Needed: the gear that turns one jaw of a gripper from a sliding rack. Widths are from its middle plane.
- Rack: module 0.8, 20°, 6 mm wide, its reference line 7.88 mm from the gear's axis. A stroke of 12.7 mm must turn the gear 91°.
- Gear room: 17.6 mm across, 6.2 mm wide. The gear slides in sideways onto the rack, at any tooth.
- Bearings: 10 mm bores, from 3.1 to 6.79 mm out on both sides; they want 0.03 mm of play.
- The jaw's two cheeks, 13.7 mm apart, close onto the gear's ends.
- A hardened shaft, 7.03 mm with straight knurls 0.1 mm higher a side, is forced through and must drive the gear without play.
- Torque: 3 N m at rest.
- Standard cutters only.
- 6,000 a year, two in each gripper.

The stroke and swing fix the pitch radius: 12.7 mm over 91° is 8 mm, or 20 teeth of module 0.8. The rack's line lies 0.12 mm closer than that, so the profile shift is -0.15. The tips come to 17.36 mm and clear the room by 0.12 mm.

At 3 N m a tooth takes 375 N, about 270 MPa at its root. C45, turned, hobbed and induction hardened, carries that. There are teeth all round, with 0.4 mm chamfers on their ends, so the gear finds the rack in any position.

Two ground 9.97 mm journals make it 13.7 mm long, so the cheeks clamp on its ends and not on the bearings. They are smaller than the tooth roots, which lets the hob run out. A 0.5 mm fillet eases each corner.

The bore is left soft for the knurls to cut. It is 7 mm under the teeth only and widens to 7.4 mm under the journals, so the press does not swell the running faces.

The part in CadQuery (millimetres):

```python
"""Pinion. Chamfered teeth between two journals that reach the cheeks. The shaft bites only under the teeth, so the journals keep their size."""

import math
import cadquery as cq

DRILL_POINT = 140
EDGE, FINE_EDGE = 0.3, 0.2  # lead-ins and broken edges
MODULE, TEETH, SHIFT, PRESSURE_ANGLE, BACKLASH = 0.8, 20, -0.15, 20, 0.03
GEAR_FACE, TOOTH_LEAD, HUB_D, HUB_BORE, HUB_FILLET = 5.8, 0.4, 10, 7.4, 0.5
PITCH_R = MODULE * TEETH / 2
TOOTH_PITCH = math.pi * MODULE
TOOTH_TIP_R = PITCH_R + (1 + SHIFT) * MODULE
SHANK_D = 7
BUSH_PLAY = 0.03
FORK_W = 13.7


def turned(outline):
    """A solid turned about the axis Z from (diameter, z) corners."""
    return cq.Workplane("XZ").polyline([(d / 2, z) for d, z in outline]).close().revolve(360, (0, 0), (0, 1))


def drill_tip(d):
    return d / 2 / math.tan(math.radians(DRILL_POINT / 2))


def gear_outline():
    """Involute teeth, the first on +X."""
    alpha = math.radians(PRESSURE_ANGLE)
    base_r, tip_r, root_r = PITCH_R * math.cos(alpha), TOOTH_TIP_R, TOOTH_TIP_R - 2.25 * MODULE
    at_base = (TOOTH_PITCH / 2 + 2 * SHIFT * MODULE * math.tan(alpha) - BACKLASH) / (2 * PITCH_R) + math.tan(alpha) - alpha
    rolls = [math.sqrt((tip_r / base_r) ** 2 - 1) * k / 5 for k in range(6)]
    flank = [(base_r * math.hypot(1, roll), at_base - roll + math.atan(roll)) for roll in rolls]
    step = 2 * math.pi / TEETH

    def polar(r, angle):
        return r * math.cos(angle), r * math.sin(angle)

    outline = cq.Workplane("XY").moveTo(*polar(root_r, -at_base))
    for mid in (k * step for k in range(TEETH)):
        up, down = ([polar(r, mid + side * half) for r, half in flank] for side in (-1, 1))
        down.reverse()
        outline = (
            outline.lineTo(*up[0])
            .spline(up)
            .threePointArc(polar(tip_r, mid), down[0])
            .spline(down)
            .lineTo(*polar(root_r, mid + at_base))
            .threePointArc(polar(root_r, mid + step / 2), polar(root_r, mid + step - at_base))
        )
    return outline.close()


def pinion_outline(stock=0.0):
    """(diameter, z) from one end to the tip circle; stock is left on the ground journal."""
    journal, tip_d, end, face = HUB_D - BUSH_PLAY, 2 * TOOTH_TIP_R, FORK_W / 2, GEAR_FACE / 2
    return [(journal - 2 * EDGE, end), (journal + 2 * stock, end - EDGE - stock), (journal + 2 * stock, face),
            (tip_d - 2 * TOOTH_LEAD, face), (tip_d, face - TOOTH_LEAD)]


end, face, tips = FORK_W / 2, GEAR_FACE / 2, pinion_outline()[-1]
bore = [(SHANK_D, face - drill_tip(HUB_BORE - SHANK_D)), (HUB_BORE, face), (HUB_BORE, end - FINE_EDGE), (HUB_BORE + 2 * FINE_EDGE, end)]
half = [*bore, *pinion_outline(), (tips[0] + 2 * EDGE, tips[1] - EDGE)]
blank = (
    turned([*half, *[(d, -z) for d, z in reversed(half)]])
    .edges("%CIRCLE")
    .filter(lambda e: math.isclose(abs(e.Center().z), face, abs_tol=1e-4)
            and math.isclose(2 * e.radius(), HUB_D - BUSH_PLAY, abs_tol=1e-4))
    .fillet(HUB_FILLET)
)
pinion = (
    gear_outline()
    .extrude(face, both=True)
    .union(cq.Workplane("XY").cylinder(FORK_W, HUB_D / 2 + 2 * HUB_FILLET))
    .intersect(blank)
)

result = pinion
```
